Eleven of these hold boards and a caster 15 mm off the 3 mm chassis plate of each robot car, which makes 55,000 a year. At one end a 2.3 × 8 mm tapping screw comes through a 2.6 mm hole in the plate; at the other the same screw comes through a 1.6 mm circuit board or a 1 mm steel caster flange, with holes up to 3.2 mm. Four of them share the caster's 1.4 N and its knocks, and those on circuit boards must not conduct.

Since the same screw enters from both ends, one symmetrical part with a thread-forming hole does all the jobs and can't be fitted the wrong way round. Nylon insulates, and it is tough enough for the screws to be driven again after repairs. At 55,000 a year it is moulded.

The 1.8 mm hole runs right through. The plate's screw enters 5 mm and the caster's 7 mm, so in 15 mm the tips stay 3 mm apart. Each end has a 0.3 mm lead-in.

The body is 5.7 mm at its waist, where the mould parts, and tapers slightly to about 5.5 mm at the ends. That leaves nearly 1.9 mm of wall round the hole, 1.6 mm of it outside the screw's thread, and a seat well wider than the 3.2 mm holes.

CAD program (FreeCAD, mm):

```python
"""Standoff."""

import FreeCAD as App
import Part
from FreeCAD import Vector
from math import radians, tan

DRAFT = 1
RIB_DRAFT = 0.6
LEAD_IN = 0.3
TAP_PILOT = 1.8
STANDOFF_D, STANDOFF_L = 5.7, 15


def lean(height, angle=DRAFT):
    return height * tan(radians(angle))


def turned(*corners):
    """A section of (radius, height) corners, revolved about z."""
    points = [Vector(r, 0, z) for r, z in corners]
    section = Part.Face(Part.makePolygon(points + points[:1]))
    return section.revolve(Vector(0, 0, 0), Vector(0, 0, 1), 360)


def make_standoff():
    waist, end = STANDOFF_D / 2, STANDOFF_D / 2 - lean(STANDOFF_L / 2, RIB_DRAFT)
    bore = TAP_PILOT / 2
    return turned(
        (bore + LEAD_IN, 0),
        (end, 0),
        (waist, STANDOFF_L / 2),
        (end, STANDOFF_L),
        (bore + LEAD_IN, STANDOFF_L),
        (bore, STANDOFF_L - LEAD_IN),
        (bore, LEAD_IN),
    )


result = make_standoff()
Part.show(result)
```
